Every release of a circuit breaker acts on this one bar, which must turn with 0.5 N m while its latch holds back 3.6 kN. It runs directly on the needles of two bearings for a 12 shaft, each 10 long and centred 47 either side of the middle. Seven levers with bores of 12 and hubs 8 wide are fixed by cross pins of 4: vertical ones at 177, 37 and 28 left and 103 right, horizontal ones at 212 and 192 left, and at 37 right the latch, whose pin lies square to its load, which acts upward and 24° to the front. The bar turns up to 17°, a side plate stands 228 left of the middle, and 600 are needed a year.

Needles running on the bar itself need a hard, ground surface, so I start from hardened shafting, 11.99 in diameter. Its skin of about 60 HRC blunts saws and steel drills, so it is cut to length with an abrasive wheel and drilled with solid carbide. No journals have to be made.

The bar stays one diameter from end to end, so that bearings and levers can be slid on from either side. It is 331 long: each end stands 4 beyond the last hub, and the left one stays 8 clear of the side plate.

The latch pulls only 10 from the middle of the right bearing, which takes 3600 x 84/94 = 3.2 kN. That bends the bar with 32 N m, about 200 MPa. The latch's cross hole lies square to the load, along the line where bending stress is nil. Drilled along the load, it would nearly double the stress. The other six holes are vertical or horizontal, to suit their levers.

The model, in CadQuery:

```python
"""Trip bar. It lies along z, which points to the right from the middle of the breaker; x points to the rear and y up."""

import math
import cadquery as cq


def polar(origin, radius, angle):
    return origin[0] + radius * math.cos(math.radians(angle)), origin[1] + radius * math.sin(math.radians(angle))


def aim(a, b):
    return math.degrees(math.atan2(b[1] - a[1], b[0] - a[0])) % 360


def meet(a, from_a, b, from_b, hand):
    """Where two links from a and b join: left (1) or right (-1) of the line from a to b."""
    span = math.dist(a, b)
    return polar(a, from_a, aim(a, b) + hand * math.degrees(math.acos((from_a**2 + span**2 - from_b**2) / (2 * from_a * span))))


O = (0, 0)
THROUGH = 800
PITCH = 140
POLES = (-PITCH, 0, PITCH)
CRADLE = (-279, 160)
CRADLE_TAIL = 125
TRIP_BAR = (-150, 178)
TRIP_BAR_D = 12
LATCH_REACH = 36
LEVER_T = 8
LATCH_X = 33
PADDLE_X = -37
RACE = 0.01  # off a shaft that needles run on: h6, hardened, ground and unplated
ROLLER_PIN_SET = meet(CRADLE, CRADLE_TAIL, TRIP_BAR, LATCH_REACH, 1)
LIFT_X = -28
SHUNT_X = -192
KNOB_X = -212


def holes(d, *centres, plane="XY"):
    return cq.Workplane(plane).pushPoints(centres).circle(d / 2).extrude(THROUGH, both=True)


def shaft(d, start, end, lead=0.5):
    return (
        cq.Workplane("XY", origin=(0, 0, start))
        .circle(d / 2)
        .extrude(end - start)
        .edges("%CIRCLE")
        .chamfer(lead)
    )


LATCH_LEAN = aim(TRIP_BAR, ROLLER_PIN_SET) - 90
UPRIGHT_PINS = [x + PADDLE_X for x in POLES] + [LIFT_X]  # cross pins of the trip bar
LEVEL_PINS = [SHUNT_X, KNOB_X]

latch_plane = cq.Plane(
    origin=(0, 0, 0),
    xDir=(*polar(O, 1, LATCH_LEAN + 90), 0),
    normal=(*polar(O, 1, LATCH_LEAN), 0),
)

result = (
    shaft(TRIP_BAR_D - RACE, KNOB_X - 8, PITCH + PADDLE_X + 8)
    .cut(holes(4, *[(0, x) for x in UPRIGHT_PINS], plane="XZ"))
    .cut(holes(4, *[(0, x) for x in LEVEL_PINS], plane="YZ"))
    .cut(holes(4, (0, LATCH_X + LEVER_T / 2), plane=latch_plane))
)
```
